Three 3 mm probe leads enter a buoy's dry well from a sleeve under the hull, and this part must lead them up so high that a flooded sleeve cannot fill the well, even with the buoy leaning 20°. It stands upright 132 mm from the buoy's axis in a seat 20.2 mm wide and 5 mm deep, over a 14 mm hole in the well's aluminium floor; the seat's bottom lies 198 mm below the waterline, and at the top an M16 x 1.5 cable gland with 8 mm of thread seals the leads. The well's wall is at radius 150 mm and the battery's fittings reach out to 104 mm; 24 are needed a year.

Height is the whole point here: the part works as a standpipe. At 348 mm long it ends 150 mm above the waterline. Leaning 20° towards its own side, its top is still 150 cos 20° - 132 sin 20° = 96 mm above the water, so the gland is a second barrier and not the only one.

Standard 20 x 3 mm tube in 6061-T6 is sawn to length and welded into its seat, which makes a closed metal path through the floor. The 14 mm bore carries straight on from the floor's hole, so the three leads can be pushed up from below without meeting a step.

The top is tapped M16 x 1.5, 11 mm deep, for the gland's 8 mm thread. That leaves 2 mm of wall outside the thread. At 20 mm across, the tube stands 8 mm off the well's wall and 18 mm from the battery's fittings.

CAD program (FreeCAD, mm):

```python
"""Probe tube, upright on its own axis. Its lower end, at z = 0, stands on the seat's bottom, 198 below the waterline; FLOOR_Z, FLOOR_TOP, TUBE_Z and TUBE_TOP_Z count from the waterline."""

import FreeCAD as App
import Part
from FreeCAD import Vector

SKIN = 2
DRAUGHT = 220
FLOOR_T = 25
FLOOR_Z = SKIN - DRAUGHT
FLOOR_TOP = FLOOR_Z + FLOOR_T
TUBE_D = 20
TUBE_WALL = 3
TUBE_TOP_Z = 150
TUBE_THREAD = 11
TUBE_SEAT_H = 5
TUBE_BORE, TUBE_Z = TUBE_D - 2 * TUBE_WALL, FLOOR_TOP - TUBE_SEAT_H
TUBE_L = TUBE_TOP_Z - TUBE_Z

tube = Part.makeCylinder(TUBE_D / 2, TUBE_L)
tube = tube.cut(Part.makeCylinder(TUBE_BORE / 2, TUBE_L + 2, Vector(0, 0, -1)))
# M16 x 1.5 for the gland
tube = tube.cut(Part.makeCylinder(16 / 2, TUBE_THREAD + 1, Vector(0, 0, TUBE_L - TUBE_THREAD)))

result = tube
Part.show(result)
```
